Two battery packs stand side by side on this floor, under a drone's hub. Each is 120 wide, 220 deep and 240 mm high, and weighs 8.8 kg. They slide in from behind. Landings reach 3 g.

From the centre, x across and y aft, in mm:

- Leg lugs underneath: M4 threads at x ±289.7, y ±123 and ±137. The legs themselves begin at x ±303.
- Four supports underneath, 8 thick, at x ±40: M3 threads at y -117, 117 and 143. The front two also rise through the floor from y -196 to -124.
- Box corner bars on top: M3 threads at x ±125.5, y ±100.

Keep it light; air should reach the packs from below. 60 a year, used outdoors.

A flat plate can do this, cut from 2.5 mm 7075 sheet and anodised. Its middle is 268 x 404 mm, and four arms 28 mm wide run out to the leg lugs.

Four windows of 100 x 88 mm lighten it and let air reach the packs from below. They leave each pack 10 mm to stand on along both sides. At 3 g the packs weigh 518 N. Spread over the 234 mm between supports, that bends the 68 mm of metal left beside the windows to about 210 MPa, against a yield near 500.

The packs slide over the rear support screws, so those are countersunk flush; 0.8 mm of sheet stays under each countersink. Slots of 8.4 x 76 mm clear the two front supports.

The part in CadQuery (millimetres):

```python
"""Shelf. The centre box's floor, with an arm to each leg."""

import math
import cadquery as cq

CLEAR = {3: 3.4, 4: 4.5, 5: 5.5, 6: 6.6}
SPLAY = 22.5
SKID_X = 661
LEG_Y = 130
SKID_SLEEVE_D = 35
SKID_Z = SKID_SLEEVE_D / 2
SIN, COS = math.sin(math.radians(SPLAY)), math.cos(math.radians(SPLAY))
ROD_Z = 798
SHELF_T = 2.5
ROD_V = (ROD_Z - SKID_Z) / COS
ROD_END_X = SKID_X - ROD_V * SIN
NODE_SHELF_SCREW = (48, 7)
SHELF_HALF = (134, 202)
SHELF_GUSSET_X = 171
SHELF_ARM_W = 28
SHELF_END = ROD_END_X - 40
SCALLOP_XS, SCALLOP_DEPTH = (52, 118), 10
SHELF_WINDOW, SHELF_WINDOW_Y = (100, 88), 52
HANGER_X = 40
HANGER_T = 8
HANGER_SCREW = 13
NOSE_FRONT = -66
NOSE_BACK = 6
BOX_W = 263
BOX_T = 1
BAR = 10
BAR_LID_Y = 100
BAR_X = BOX_W / 2 - BOX_T - BAR / 2
PACK_SIZE = (120, 220, 240)


def four(x, y):
    return [(a * x, b * y) for a in (-1, 1) for b in (-1, 1)]


def mirrored(half):
    """Closes the corners of a right half with those of the left."""
    return [*half, *[(-c[0], *c[1:]) for c in half[::-1] if c[0]]]


def plate(thickness, *corners):
    """A polygonal plate; each corner (x, y, r) is rounded."""
    body = cq.Workplane("XY").polyline([c[:2] for c in corners]).close().extrude(thickness)
    for radius in sorted({c[2] for c in corners}):
        points = [c[:2] for c in corners if c[2] == radius]
        body = (
            body.edges("|Z")
            .filter(lambda e: any(math.dist((e.Center().x, e.Center().y), p) < 0.01 for p in points))
            .fillet(radius)
        )
    return body


SHELF_SCREWS = four(ROD_END_X - NODE_SHELF_SCREW[0], LEG_Y - NODE_SHELF_SCREW[1]) + four(ROD_END_X - NODE_SHELF_SCREW[0], LEG_Y + NODE_SHELF_SCREW[1])
HANGER_SCREWS = [(s * HANGER_X, y) for s in (-1, 1) for y in (HANGER_SCREW - LEG_Y, LEG_Y - HANGER_SCREW, LEG_Y + HANGER_SCREW)]
HANGER_SINK = 6.8  # ISO 10642 M3

(x, y), arm = SHELF_HALF, SHELF_ARM_W / 2
corner = [(x, 2 * LEG_Y - y, 10), (SHELF_GUSSET_X, LEG_Y - arm, 10), (SHELF_END, LEG_Y - arm, 3), (SHELF_END, LEG_Y + arm, 3), (SHELF_GUSSET_X, LEG_Y + arm, 10), (x, y, 5)]
near, far = SCALLOP_XS
corner += [(far, y, 5), (far - SCALLOP_DEPTH, y - SCALLOP_DEPTH, 10), (near + SCALLOP_DEPTH, y - SCALLOP_DEPTH, 10), (near, y, 5)]

windows = (
    cq.Workplane("XY")
    .pushPoints(four(PACK_SIZE[0] / 2, SHELF_WINDOW_Y))
    .rect(*SHELF_WINDOW)
    .extrude(SHELF_T)
    .edges("|Z")
    .fillet(10)
)
slots = (
    cq.Workplane("XY")
    .pushPoints([(s * HANGER_X, (NOSE_FRONT + NOSE_BACK) / 2 - LEG_Y) for s in (-1, 1)])
    .rect(HANGER_T + 0.4, NOSE_BACK - NOSE_FRONT + 4)
    .extrude(SHELF_T)
)

result = (
    plate(SHELF_T, *mirrored([(a, -b, r) for a, b, r in corner[::-1]] + corner))
    .cut(windows)
    .cut(slots)
    .faces(">Z")
    .workplane(origin=(0, 0, 0))
    .pushPoints(SHELF_SCREWS)
    .hole(CLEAR[4])
    .pushPoints(four(BAR_X, BAR_LID_Y))
    .hole(CLEAR[3])
    .pushPoints(HANGER_SCREWS)
    .cskHole(CLEAR[3], HANGER_SINK, 90)
)
```
